Sixty hinge bushes a year, two per robot, for the arms that lift the dredging head.

Each sits in a 10 mm thick arm, in a bore reamed to 25. The pin is hardened stainless, 19.9 in diameter, and stands still in the chassis. The chassis plate is 3 mm from the arm's outer face, and the arm must not rub on it when the head is pushed sideways with 2.1 kN. The arm's inner face has to stay flush.

The swing is under 20 degrees, at 5 degrees a second. Breaking the head out of packed silt loads each hinge with about 12 kN; in normal lifting it is a small part of that. No one will grease it, and it works in dirty water.

Slow swings, high load and water instead of grease point to phosphor bronze on the hardened pin. A plastic bush would let grit bed in and would creep under the peak load.

The bush is turned from bar. Its body is 25.05, a press fit in the 25 bore, and 10 long, so it ends flush inside. A flange of 35 × 2.2 fills most of the 3 mm gap to the chassis and leaves 0.8 of play. It takes the side push on bronze: 2,100 N on 600 mm² is 3.5 MPa.

The bore is 20.1, which gives 0.2 on the pin before pressing, enough for two arms that are reamed in line. It runs through body and flange, so about 11.7 mm carry. At 12 kN that is 51 MPa, acceptable for a rare, slow peak. The inner mouth is chamfered to lead the pin in.

The model, in build123d:

```python
"""Pivot bush."""

import math
from build123d import *

CHASSIS_Y = 144
LIFT_ARM_Y = 131
LIFT_ARM_T = 10
PIN_D = 20
CUT, UP = Mode.SUBTRACT, (Align.CENTER, Align.CENTER, Align.MIN)
X, Y, Z = Vector(1, 0, 0), Vector(0, 1, 0), Vector(0, 0, 1)


def frame(origin, z, x=None):
    """A place whose z points the given way."""
    return Plane(origin, x or (Y if abs(Vector(z).X) > 0.5 else X), z).location


def disc(d, z0, z1, mode=Mode.ADD):
    with Locations((0, 0, z0)):
        Cylinder(d / 2, z1 - z0, align=UP, mode=mode)


def turned(*steps, edge=0.5, lead=0):
    """A round body of steps (diameter, from, to), with both end edges chamfered; lead chamfers the shoulders too."""
    (d0, z0, _), (d1, _, z1) = steps[0], steps[-1]
    side = []
    for (below, _, z), (above, _, _) in zip(steps, steps[1:]):
        a, b = below / 2, above / 2
        c = lead if abs(b - a) > 1.5 * lead else abs(b - a)
        side += dict.fromkeys([(a, z), (b - c, z), (b, z + c)] if b > a else [(a, z - c), (a - c, z), (b, z)])
    with BuildPart() as body:
        with BuildSketch(Plane.XZ):
            Polygon((0, z0), (d0 / 2 - edge, z0), (d0 / 2, z0 + edge), *side, (d1 / 2, z1 - edge), (d1 / 2 - edge, z1), (0, z1), align=None)
        revolve(axis=Axis.Z)
    add(body.part)


def lead_in(d, z, way, size=0.5, angle=45):
    """Chamfers the mouth of a bore in the face at z, which looks the given way."""
    deep = size / math.tan(math.radians(angle))
    with Locations(frame((0, 0, z - way * deep), Z * way)):
        Cone(d / 2, d / 2 + size, deep, align=UP, mode=CUT)


BUSH_FLANGE = CHASSIS_Y - LIFT_ARM_Y - LIFT_ARM_T - 0.8

with BuildPart() as bush:
    turned((PIN_D + 5.05, -LIFT_ARM_T, 0), (35, 0, BUSH_FLANGE), edge=0.4)
    disc(PIN_D + 0.1, -LIFT_ARM_T, BUSH_FLANGE, CUT)
    lead_in(PIN_D + 0.1, -LIFT_ARM_T, -1)

result = bush.part
```
